Holds one motor of a folding toy quadcopter and folds 90° down. Datum: rotor axis at the floor; x outboard, y forward, z up, mm.

- Hinge axis through (−12, 12.2, 19.5), fore and aft, its front end turned 5.5° outboard. Canopy cheeks stand 2.45 ahead of that point and 2.85 behind.
- From the front cheek: a screw with a 1.5 shoulder 4.2 long, then a 2.5 head; under the head a 2.4 spring, 4 N at 2.8 long. Also an upright ridge, 0.6 high, crest 0.4, flanks 35°, to hold the arm at both ends of travel.
- Stops: a roof end 2.5 outboard of the pin, from 1.8 above it (open); jambs 3.84 inboard (folded).
- Motor 6 x 15, z 10 to 25, up to 0.7 W of heat, two 0.55 leads to the body.
- A cup closes the underside at z 18.2, with a 1.2 screw at (−2.6, 5.3).
- Propeller underside: z 26.1.
- Landing, or a push on the aircraft: 3.4 N upward at the rotor axis.
- 100,000 a year.

The arm has to leave squarely between the cheeks, yet its pod sits well aft. So it runs 6.4 mm outboard from the pin and then turns about 59° toward the rotor.

That crank twists the root: 3.4 N × 11 mm = 37 N·mm. The lead channel is therefore only 1.6 mm wide there, which leaves 1.5 mm walls in a 4.6 mm arm. Toward the pod the walls thin to 0.9 mm.

The knuckle is 4.6 mm long and leaves 0.55 mm behind it, enough to rise 0.45 mm over the ridge. It has crossed grooves for open and folded, and runs on the shoulder and on the head with 0.05 mm of play. A shoulder and a heel meet the two stops.

The motor goes up into a sleeve with four ribs, whose crush beads are 0.2 mm tight, and stops under a top ring. Three slots 3 mm wide cool the can.

It is moulded in PP for toughness. The hinge lies across the mould's opening and needs slides.

The model, in CadQuery:

```python
"""Rear right arm. The origin is the brief's, but x runs square to the hinge pin: turned 5.5° clockwise, seen from above, the solid stands in the brief's datum."""

import math
import cadquery as cq

ARM_WALL = 0.9  # the frame is PP, which fills thinner walls than ABS
DRAFT = 1.0
LEAD_IN = 0.3
FINE_DRAFT = 0.6  # ribs, bores and the faces of the hinges
PILOT_D = 0.95
BOSS_D = 2.7
PILOT_DEPTH = 4.3
ROTOR_PITCH, REAR_ROTOR_Y = 55, -29.5
ROTOR_X = ROTOR_PITCH / 2
HINGE_X, HINGE_Y, HINGE_Z, REAR_FOLD = 15.5, -17.3, 19.5, 90  # the rear arms fold down behind the tail
SKEW = 5.5  # both rear pins are turned the same way in plan, so that the folded legs lie side by side
PIN_D = 1.5
PIN_L = 4.7
PIN_HEAD_D = 2.5
PIN_BORE, HEAD_BORE = PIN_D + 0.05, PIN_HEAD_D + 0.05  # the knuckle runs on the shoulder at one end and on the head at the other
PIN_SEAT = 0.5  # the shoulder is screwed home on the floor of this seat
SPRING_L = 2.8
KNUCKLE_R = 2.2
CAM_LIFT, CAM_GAP, CAM_CREST, CAM_SLOPE, CAM_PLAY = 0.45, 0.15, 0.4, 35, 0.15  # about 17 N mm to leave a groove; the flanks are flat enough for a cranked arm that is pushed at its pod
PIN_HEAD_AT = CAM_GAP + PIN_SEAT - PIN_L  # from the knuckle's grooved face
ARM_W, ARM_UNDER, ARM_SEAM = 4.6, 3.8, 1.3  # underside and seam, below the rear pins
ARM_SHOULDER, ARM_CREST, ARM_RISE_RUN = 2.7, 4.0, 5.5  # top at the root and at the pod, above the rear pins
ELBOW_AT = 6.4  # from the pin to the crank in a rear arm
SHOULDER_X, SHOULDER_FOOT, HEEL_X = 2.5, 1.7, (1.0, 3.1)
NECK_CHANNEL_W, NECK_ROOF, NECK_END = 1.6, 0.4, 9  # thick walls from the knuckle round the elbow, to that far from the pod
CLOCK_L, CLOCK_H = 1.7, 0.8
KNEE_AT = 5.9
KNEE_R = 3.3
KNEE_H = 5.7
SLEEVE_TOP, SLEEVE_EDGE, SLEEVE_FOOT_R = (4.4, 26), 0.5, 4.65
POD_BORE_R, POD_BORE_TOP_R, SHAFT_HOLE_D = 3.7, 3.5, 4.0
SLOT_ANGLES, SLOT_W, SLOT_Z, SLOT_R = (45, 225, 315), 3.0, 20.5, 3.05
REAR_RIBS, RIB_W, PILOT_L = (0, 82, 172, 270), 1.0, 1.6
MOTOR_GRIP, BEAD_L = 0.2, 3  # crush beads, tight on the diameter
MOTOR_D = 6
MOTOR_L = 15
MOTOR_Z = 10


def rotated(x, y, angle):
    c, s = math.cos(math.radians(angle)), math.sin(math.radians(angle))
    return (x * c - y * s, x * s + y * c)


# The arm's own frame: the pod's axis is the origin, and x runs outward along the inner limb
pin = rotated(HINGE_X - ROTOR_X, HINGE_Y - REAR_ROTOR_Y, SKEW)
elbow = (pin[0] + ELBOW_AT, pin[1])
crank = math.degrees(math.atan2(-elbow[0], elbow[1]))  # of the outer limb, from y
seam, under = HINGE_Z - ARM_SEAM, HINGE_Z - ARM_UNDER
top, stop = SLEEVE_TOP[1], MOTOR_Z + MOTOR_L
cam = cq.Location(cq.Plane((pin[0], pin[1] + ARM_W / 2, HINGE_Z), (0, 0, 1), (0, 1, 0)))


def on_limb(along, across=0.0):
    return rotated(across, along, crank)


knee_at = on_limb(KNEE_AT)


def oblong(x0, x1, y0, y1):
    return [(x0, y0), (x1, y0), (x1, y1), (x0, y1)]


def inset(points, by):
    """An anticlockwise outline moved inward, with mitred corners."""
    moved = []
    for a, b, c in zip(points[-1:] + points[:-1], points, points[1:] + points[:1]):
        m, n = [cq.Vector(p[1] - q[1], q[0] - p[0], 0).normalized() for p, q in ((a, b), (b, c))]
        v = cq.Vector(b[0], b[1], 0) + (m + n) * (by / (1 + m.dot(n)))
        moved.append((v.x, v.y))
    return moved


def ruled_loft(sections):
    """A solid through level outlines, given as (height, points)."""
    wires = [cq.Wire.makePolygon([cq.Vector(x, y, z) for x, y in points], close=True) for z, points in sections]
    return cq.Workplane(obj=cq.Solid.makeLoft(wires, True))


def prism(points, z0, z1, draft=DRAFT):
    """The outline at z0, drawn to z1 and narrowing by the draft."""
    return ruled_loft([(z0, points), (z1, inset(points, abs(z1 - z0) * math.tan(math.radians(draft))))])


def turned(points):
    """A solid of revolution about z, from its (radius, height) outline."""
    return cq.Workplane("XZ").polyline(points).close().revolve(360, (0, 0, 0), (0, 1, 0))


def post(at, d, z0, z1, draft=FINE_DRAFT):
    """A round boss or core pin of diameter d at z0, narrowing toward z1."""
    end = d / 2 - abs(z1 - z0) * math.tan(math.radians(draft))
    return turned([(0, z0), (d / 2, z0), (end, z1), (0, z1)]).translate((*at, 0))


def pilot(at, z):
    """The cored hole for a self-tapping screw that comes from below."""
    r = PILOT_D / 2
    return turned([(0, z), (r + 0.2, z), (r + 0.02, z + LEAD_IN), (r - 0.025, z + PILOT_DEPTH), (0, z + PILOT_DEPTH)]).translate((*at, 0))


def profile_xz(points, y0, y1):
    return cq.Workplane("XZ", origin=(0, y0, 0)).polyline(points).close().extrude(y0 - y1)


def profile_yz(points, x0, x1):
    return cq.Workplane("YZ", origin=(x0, 0, 0)).polyline(points).close().extrude(x1 - x0)


def cam_section(floor, left=0.0, right=0.0):
    """The ridge's section from inside the canopy down to floor, widened on either side."""
    top = CAM_GAP + 0.1
    low, high = [CAM_CREST / 2 + (z + CAM_LIFT) / math.tan(math.radians(CAM_SLOPE)) for z in (floor, top)]
    return [(-low - left, floor), (low + right, floor), (high + right, top), (-high - left, top)]


def cam_grooves(fold):
    """A groove for the open arm and one for the folded arm. The ridge bears on one flank only, and so keeps the arm pressed on its stop."""
    opened, folded = [profile_yz(cam_section(-CAM_LIFT - 0.1, *play), 0, KNUCKLE_R + CAM_PLAY) for play in ((0, CAM_PLAY), (CAM_PLAY, 0))]
    return [groove.rotate((0, 0, 0), (0, 0, 1), angle + half) for groove, angle in ((opened, 0), (folded, -fold)) for half in (0, 180)]


def knuckle_bore():
    """The pocket for the screw's head and the spring, and the bearing on its shoulder."""
    pocket, bore, floor = HEAD_BORE / 2, PIN_BORE / 2, PIN_HEAD_AT + SPRING_L
    return turned([(0, -ARM_W), (pocket + 0.1, -ARM_W), (pocket, 0.1 - ARM_W), (pocket, floor), (bore + 0.1, floor), (bore, floor + 0.15), (bore, CAM_GAP), (0, CAM_GAP)])


def arm_plan(half, start):
    """The outline from start, measured from the pin, round the elbow to the pod's axis."""
    mitre = half * math.tan(math.radians(90 - crank) / 2)
    x, (bend, y) = pin[0] + start, elbow
    return [(x, y + half), (x, y - half), (bend - mitre, y - half), on_limb(0, -half), on_limb(0, half), (bend + mitre, y + half)]


def knee(wall=0.0):
    """The dome between arm and pod that holds the cup's screw."""
    r, h = KNEE_R - wall, KNEE_H - wall
    return (
        cq.Workplane("XZ")
        .moveTo(r, seam)
        .lineTo(r - 0.1, seam + h - r + 0.5)
        .tangentArcPoint((0.6, seam + h), relative=False)
        .lineTo(0, seam + h)
        .lineTo(0, seam)
        .close()
        .revolve(360, (0, 0, 0), (0, 1, 0))
        .rotate((0, 0, 0), (0, 0, 1), crank - 90)
        .translate((*knee_at, 0))
    )


def round_pod(shape, angles):
    """Copies of a feature, at angles that are square to the aircraft."""
    return [shape.rotate((0, 0, 0), (0, 0, 1), angle + SKEW) for angle in angles]


def sleeve_slots():
    """Cooling slots, open upward, which show the motor can."""
    half, end = SLOT_W / 2, top + 0.5
    slot = profile_yz([(-half + 0.15, SLOT_Z), (half - 0.15, SLOT_Z), (half + 0.15, end), (-half - 0.15, end)], SLOT_R, SLOT_R + 3)
    return round_pod(slot.edges("|X and <Z").fillet(0.9), SLOT_ANGLES)


def arm_room():
    """The cable channel: narrow and low in the neck, which carries the crank's twist, and wide toward the pod."""
    x, z, half = pin[0], HINGE_Z, ARM_W / 2 - ARM_WALL
    side = profile_xz([(x - 3, under - 1), (5, under - 1), (5, z + ARM_CREST - ARM_WALL), (x + SHOULDER_X + ARM_RISE_RUN, z + ARM_CREST - ARM_WALL),
                       (x + SHOULDER_X + ARM_WALL, z + NECK_ROOF), (x + KNUCKLE_R - 0.1, z), (x - 3, z)], -5, 20)
    knuckle = cq.Workplane("XZ", origin=(x, -5, z)).circle(KNUCKLE_R).extrude(-25)
    return (
        prism(arm_plan(NECK_CHANNEL_W / 2, -3), under - 0.1, z + ARM_CREST, FINE_DRAFT)
        .union(prism(oblong(-half, half, 0, NECK_END), seam - 0.1, z + ARM_CREST, FINE_DRAFT).rotate((0, 0, 0), (0, 0, 1), crank))
        .intersect(side)
        .cut(knuckle)
    )


def rear_limb():
    """Seen along its pin: knuckle, heel, shoulder and rising top."""
    x, z = pin[0], HINGE_Z
    start = math.degrees(math.asin(SHOULDER_FOOT / KNUCKLE_R))
    eye = [(x + KNUCKLE_R * math.cos(math.radians(t)), z + KNUCKLE_R * math.sin(math.radians(t))) for t in (start, (start + 228) / 2, 228)]
    side = (
        cq.Workplane("XZ")
        .moveTo(*eye[0])
        .threePointArc(eye[1], eye[2])
        .lineTo(x + HEEL_X[0], under)
        .lineTo(x + HEEL_X[1] - 0.05, under)
        .lineTo(x + HEEL_X[1], seam)
        .lineTo(5, seam)
        .lineTo(5, z + ARM_CREST)
        .lineTo(x + SHOULDER_X + ARM_RISE_RUN, z + ARM_CREST)
        .lineTo(x + SHOULDER_X, z + ARM_SHOULDER)
        .lineTo(x + SHOULDER_X, z + SHOULDER_FOOT)
        .close()
        .extrude(20, both=True)
    )
    plan = arm_plan(ARM_W / 2, -3)
    return prism(plan, seam, z + ARM_CREST + 1).union(prism(plan, seam, under - 1)).intersect(side)


def motor_rib():
    """It guides the motor, a bead on it grips the can, and its end is a pilot for the cup"""
    guide, grip = MOTOR_D / 2 + 0.01, (MOTOR_D - MOTOR_GRIP) / 2
    rib = profile_xz([(guide + 0.1, seam - PILOT_L), (POD_BORE_R - 0.15, seam - PILOT_L), (POD_BORE_R - 0.08, seam), (POD_BORE_R + 0.1, seam),
                      (POD_BORE_R + 0.1, stop + 0.2), (guide, stop + 0.2), (guide + 0.02, seam - PILOT_L + 0.6)], -RIB_W, RIB_W)
    bead = ruled_loft([(z, [(crest, 0), (crest + 0.3, -0.3), (crest + 0.3, 0.3)])
                       for z, crest in ((stop + 0.2, grip), (stop - BEAD_L, grip), (stop - BEAD_L - 1, guide + 0.03))])
    return rib.intersect(prism(oblong(0, 5, -RIB_W / 2 - 0.1, RIB_W / 2 + 0.1), stop + 0.3, seam - PILOT_L - 0.1, FINE_DRAFT)).union(bead)


sleeve = turned([(0, seam), (SLEEVE_FOOT_R, seam), SLEEVE_TOP, (0, top)]).edges("%CIRCLE and >Z").fillet(SLEEVE_EDGE)
pod_bore = turned([(0, seam), (POD_BORE_R, seam), (POD_BORE_TOP_R, stop), (SHAFT_HOLE_D / 2, stop), (SHAFT_HOLE_D / 2, top), (0, top)])

arm = rear_limb().union(sleeve).union(knee())
arm = arm.cut(arm_room()).cut(knee(ARM_WALL)).cut(pod_bore)
for rib in round_pod(motor_rib(), REAR_RIBS):
    arm = arm.union(rib)
for slot in sleeve_slots():
    arm = arm.cut(slot)
arm = arm.union(post(knee_at, BOSS_D - 0.1, seam + KNEE_H - 0.6, seam)).cut(pilot(knee_at, seam))
for cut in (knuckle_bore(), *cam_grooves(REAR_FOLD)):
    arm = arm.cut(cq.Workplane(obj=cut.val().moved(cam)))

# Two tongues clock the cup
x, inner, outer = pin[0] + HEEL_X[1] + 0.3, NECK_CHANNEL_W / 2, ARM_W / 2 - ARM_WALL - 0.05
for s in (1, -1):
    arm = arm.union(prism(oblong(x, x + CLOCK_L, *sorted((elbow[1] + s * inner, elbow[1] + s * outer))), seam, seam - CLOCK_H, 2))

result = arm
```
